This part is the fixed end of an open, air-cooled outrunner motor: it bolts to an aircraft and carries the stator and bearings. Heights are from the mounting face. Four M4 screws on a 30 mm circle enter 4 to 5 mm; two 15 × 5 mm bearings fill heights 0 to 10, and a 13 × 5 mm one ends at 45.5. The stator, bore 17 mm, sits from 15.5 to 45.5 and is keyed at its top by a 1.5 × 8 mm pin centred on the bore's edge, 40° clockwise of the leads' exit as seen from above; its coil heads reach down to 11.9, and a spinning can 50 mm across starts at 14. Three 4.4 mm leads must leave sideways, through a silicone grommet made for a 21 × 6 mm slot in a 2 mm wall, with a lip 0.8 mm thick inside, and cooling air must enter. It takes 55 N of pull through the lower bearings and 0.84 N·m through the stator, in grit and spray. 5,000 are needed a year.

Bearing seats and stator tube must run true to each other, so the part is turned from bar, then milled. 7075-T6 gives strong M4 threads, and black anodising protects it.

The tube is 16.94 mm across, which leaves 0.06 mm for adhesive in the stator. Its wall is 2 mm round the upper bearing and 1.2 mm behind the pin's groove. An 11.5 mm bore leaves a shoulder for each bearing seat; the lower one takes the 55 N.

The floor is 7.5 mm thick, 4.4 mm below the coil heads. Its M4 holes are blind, tapped 5.6 mm and drilled 6.7 mm, so too long a screw jams before it reaches the winding. Their bottoms are cut flat, as the 1 mm point of a common 3.3 mm drill would break through the floor. They sit in four arms 8.4 mm wide, with air ports between them.

The outer wall, 2 mm thick, stops at 13.2, 0.8 mm short of the can. It has four vents of 21 × 6 mm. The leads use one, and there the port reaches the wall.

The model, in build123d:

```python
"""Base."""

import math
from build123d import *

BODY_D = 50
LEAD_IN = 0.3
EDGE = 0.2
BASE_H = 13.2
BASE_WALL = 2
TAPER_H = 4.3
FACE_D = 39  # mounting face
FLOOR_H = 7.5
HUB_D = 20
HUB_FILLET = 1
TUBE_BORE = 11.5
VENTS = 4
VENT_L, VENT_W, VENT_H = 21, 6, 8.4
VENT_DEPTH = 8  # the sill runs on to the air port
BASE_TURN = 132.5  # bearing, in the assembled motor, of the vent that the leads leave by; here that vent lies along +x
PORT_R1 = 21  # outer edge of the air ports in the floor
LEAD_PORT_R1 = BODY_D / 2 - BASE_WALL  # the port under the leads reaches the wall, for the grommet's lip
PORT_R0, PORT_CORNER = 12.2, 3
ARM_W, ARM_TURN = 8.4, 180 / VENTS  # the floor's arms lie between the vents
MOUNT_PCD, MOUNT_THREAD, MOUNT_PITCH = 30, 4, 0.7  # cross mount: 4 x M4 on a 30 circle, for screws that enter 4 to 5
MOUNT_TAPPED, MOUNT_DRILLED = 5.6, 6.7  # blind: too long a screw jams in the thread and can't reach the winding
STACK_L = 30
STATOR_BORE = 17
STACK_H = 15.5
STATOR_TURN = 92.5  # bearing of tooth 1, which has the key notch
BOND_GAP = 0.06  # between stack and tube, on the diameter
KEY_L = 8
KEY_NOTCH = 1.6
TUBE_D = STATOR_BORE - BOND_GAP
TUBE_H = STACK_H + STACK_L
BEARING_W = 5
UPPER_D = 13
LOWER_D = 15
SEAT_PRESS = 0.01  # M7: more would pinch the balls
UP = (Align.CENTER, Align.CENTER, Align.MIN)
DOWN = (Align.CENTER, Align.CENTER, Align.MAX)


def polar(r, angle):
    return r * math.cos(math.radians(angle)), r * math.sin(math.radians(angle))


def corners(sketch, *points):
    """The vertices of a sketch that lie at the given points."""
    return [sketch.vertices().sort_by_distance((*p, 0))[0] for p in points]


def port_face(reach):
    """The air port along +x, between two arms of the floor."""
    apex = ARM_W / math.sqrt(2)
    with BuildSketch() as port:
        Polygon((apex, 0), (apex + BODY_D, -BODY_D), (apex + BODY_D, BODY_D), align=None)
        Circle(reach, mode=Mode.INTERSECT)
        Circle(PORT_R0, mode=Mode.SUBTRACT)
        fillet(port.vertices().filter_by(lambda v: abs(v.Y) > 1), PORT_CORNER)
    return port.sketch


r, tube, bore = BODY_D / 2, TUBE_D / 2, TUBE_BORE / 2
upper, lower = (UPPER_D - SEAT_PRESS) / 2, (LOWER_D - SEAT_PRESS) / 2
upper_floor, lower_floor = TUBE_H - BEARING_W, 2 * BEARING_W
with BuildPart() as base:
    with BuildSketch(Plane.XZ) as section:
        Polygon((lower, 0), (FACE_D / 2, 0), (r, TAPER_H), (r, BASE_H), (r - BASE_WALL, BASE_H), (r - BASE_WALL, FLOOR_H),
                (HUB_D / 2, FLOOR_H), (HUB_D / 2, STACK_H), (tube, STACK_H), (tube, TUBE_H), (upper, TUBE_H),
                (upper, upper_floor), (bore, upper_floor), (bore, lower_floor), (lower, lower_floor), align=None)
        chamfer(corners(section, (lower, 0), (tube, TUBE_H), (upper, TUBE_H)), LEAD_IN)
        chamfer(corners(section, (r, BASE_H)), EDGE)
        fillet(corners(section, (HUB_D / 2, FLOOR_H)), HUB_FILLET)
    revolve(axis=Axis.Z)
    # Side vents
    for k in range(VENTS):
        way = polar(1, k * 360 / VENTS)
        with BuildSketch(Plane((r * way[0], r * way[1], VENT_H), x_dir=(-way[1], way[0], 0), z_dir=(*way, 0))):
            SlotOverall(VENT_L, VENT_W)
        extrude(amount=-VENT_DEPTH, mode=Mode.SUBTRACT)
    # Air ports between the four arms of the floor
    with BuildSketch():
        with PolarLocations(0, VENTS):
            add(port_face(PORT_R1))
        add(port_face(LEAD_PORT_R1))
    extrude(amount=FLOOR_H, mode=Mode.SUBTRACT)
    # Blind mounting threads
    with PolarLocations(MOUNT_PCD / 2, VENTS, ARM_TURN):
        Cylinder(MOUNT_THREAD / 2, MOUNT_TAPPED, align=UP, mode=Mode.SUBTRACT)
        Cylinder((MOUNT_THREAD - MOUNT_PITCH) / 2, MOUNT_DRILLED, align=UP, mode=Mode.SUBTRACT)
    # Groove for the key pin
    with Locations((*polar(STATOR_BORE / 2, STATOR_TURN - BASE_TURN), TUBE_H)):
        Cylinder(KEY_NOTCH / 2, KEY_L, align=DOWN, mode=Mode.SUBTRACT)

result = base.part
```
